- Holds the root of a soft rubber flap inside the dirt tray of a pool robot.
- The flap is 1.5 mm thick. Its root is 56 mm wide and has two 5.6 mm holes, 40 mm apart.
- Under the holes stand two plastic bosses, 6.6 mm across, cored for 2.9 mm thread-forming screws with 5.5 mm heads. A narrow bar joins the bosses at the same height.
- The flap's free part starts to bend 6.5 mm from the line of the holes, and must not be hindered.
- The rubber must be held evenly, and not crushed however hard the screws are driven.
- Load: only the tug of water and leaves on the flap.
- Under chlorinated water; rinsed with a hose.
- 600,000 a year.

Screw heads alone would dig into the rubber and let it bulge between them. A stiff strip spreads the force, and a hard stop sets the squeeze. Both come in one small ABS moulding from a plain two-plate tool.

The strip is 56 x 8 x 2.4 mm, as long as the flap's root. Its edge lies 4 mm from the screws, which leaves 2.5 mm to where the flap bends. Two spigots, 5.4 mm across, go through the flap's holes and land on the bosses. They are 1.2 mm long against 1.5 mm of rubber, so the flap is squeezed by a fifth and no more, whatever the screwdriver does.

The screws pass through 3.3 mm holes in the spigots, which leaves walls of about 1 mm, loaded only in compression. The ends are rounded by 3 mm and the upper edges chamfered by 0.6 mm, so that debris slides over.

The model, in FreeCAD:

```python
"""Flap strip. Its screws clamp two spigots, which pass through the soft flap."""

import math
import FreeCAD as App
import Part
from FreeCAD import Vector

DRAFT = 0.7
CLEAR_D = 3.3
STRIP_PITCH = 40
STRIP_T = 2.4
SPIGOT_D, SPIGOT_H = 5.4, 1.2  # the strip squeezes its flap by a fifth


def slope(degrees):
    return math.tan(math.radians(degrees))


def post(d, root, tip, draft=DRAFT):
    """A round boss or core pin, d across at its tip."""
    return Part.makeCone(d / 2 + abs(tip - root) * slope(draft), d / 2, abs(tip - root), Vector(0, 0, root), Vector(0, 0, tip - root))


def rod(d, low, high):
    return Part.makeCylinder(d / 2, high - low, Vector(0, 0, low))


length, width = STRIP_PITCH + 16, 8
strip = Part.makeBox(length, width, STRIP_T, Vector(-length / 2, -width / 2, 0))
strip = strip.makeFillet(3, [e for e in strip.Edges if abs(e.CenterOfMass.z - STRIP_T / 2) < 0.01])
strip = strip.makeChamfer(0.6, [e for e in strip.Edges if e.CenterOfMass.z > STRIP_T - 0.01])

places = [Vector(x, 0, 0) for x in (-STRIP_PITCH / 2, STRIP_PITCH / 2)]
strip = strip.multiFuse([post(SPIGOT_D, 1, -SPIGOT_H).translated(p) for p in places]).removeSplitter()
for p in places:
    strip = strip.cut(rod(CLEAR_D, -SPIGOT_H, STRIP_T).translated(p))

result = strip
Part.show(result)
```
